A toy of about 0.9 N moves by being shaken. This part spins on the motor's shaft and makes the shaking force.
- Wanted: a rotating force of 1.5 to 2 N at 4,500 rpm.
- Shaft: 2 mm, upright, standing 9.4 mm above the motor's face. A bearing boss takes up the first 1.6 mm and must not be touched.
- Fixing: it must stay on for the toy's life without play. The shaft's rear end can stand on an anvil during assembly.
- Room round the shaft: 11.7 mm radius, and 2 mm above its tip.
- It is seen through a clear cover.
- 30,000 a year.

Zinc packs mass into a small sweep and die casts well at this volume. The fan spans 70 degrees, with a radius of 10.8 mm that leaves 0.9 mm all round, and is 4.8 mm high.

Solid, it would pull about 3.3 N. It is cored from below to thin walls, which leaves 1.6 g with 7.6 g mm of unbalance: 7.6e-6 × 471² = 1.7 N. The top stays closed, as that is the side one sees.

The hub is 7 mm long and stops 0.8 mm above the boss when its top is flush with the shaft's tip. After casting it is drilled and reamed to 1.98 mm, 0.02 mm tight, over the top 3 mm, where the fan backs it. Below that it is relieved to 2.1 mm. The relief guides the shaft in and keeps the pressing force to about 0.5 kN.

CAD program (build123d, mm):

```python
"""Weight."""

import math
from build123d import *

DRAFT = 1  # degrees, only lean()'s default: fan, core and hub give their own angles
WEIGHT_R, WEIGHT_H, WEIGHT_ANGLE, WEIGHT_WALL = 10.8, 4.8, 70, 0.8
HUB_D, HUB_L = 4.6, 7
HUB_BORE, HUB_GRIP, HUB_RELIEF, HUB_LEAD = 1.98, 3, 2.1, 0.3  # 0.02 tight, as the motor's maker asks, but only where the fan backs the hub: 0.5 kN press it on
DOWN = (Align.CENTER, Align.CENTER, Align.MAX)


def lean(height, angle=DRAFT):
    return height * math.tan(math.radians(angle))


def weight_blank():
    """The weight as cast: a fan that is cored from below, on a hub; its top face lies on z = 0."""
    with BuildPart() as weight:
        for wall, top, slope, mode in ((0, 0, 1.5, Mode.ADD), (WEIGHT_WALL + 0.1, -WEIGHT_WALL, -2, Mode.SUBTRACT)):
            with BuildSketch(Plane.XY.offset(top)) as fan:
                Circle(WEIGHT_R - wall - (0.2 if wall else 0))
                apex = (wall + (0.2 if wall else 0)) / math.sin(math.radians(WEIGHT_ANGLE / 2))
                Polygon((apex, 0), *[(apex + WEIGHT_R, side * lean(WEIGHT_R, WEIGHT_ANGLE / 2)) for side in (-1, 1)], align=None, mode=Mode.INTERSECT)
                fillet(fan.vertices(), 0.6 if wall else 1)
            extrude(amount=-WEIGHT_H - top, taper=slope, mode=mode)
        fillet(weight.edges().filter_by_position(Axis.Z, -WEIGHT_WALL - 0.01, -WEIGHT_WALL + 0.01), 0.4)
        Cone(HUB_D / 2 - lean(HUB_L, 1.5), HUB_D / 2, HUB_L, align=DOWN)
    return weight.part


with BuildPart() as weight:
    add(weight_blank())
    with Locations(Plane.XY.offset(-HUB_L).rotated((180, 0, 0))):
        Hole(HUB_BORE / 2)
        CounterSinkHole(HUB_RELIEF / 2, HUB_RELIEF / 2 + HUB_LEAD, HUB_L - HUB_GRIP, 90)

result = weight.part
```
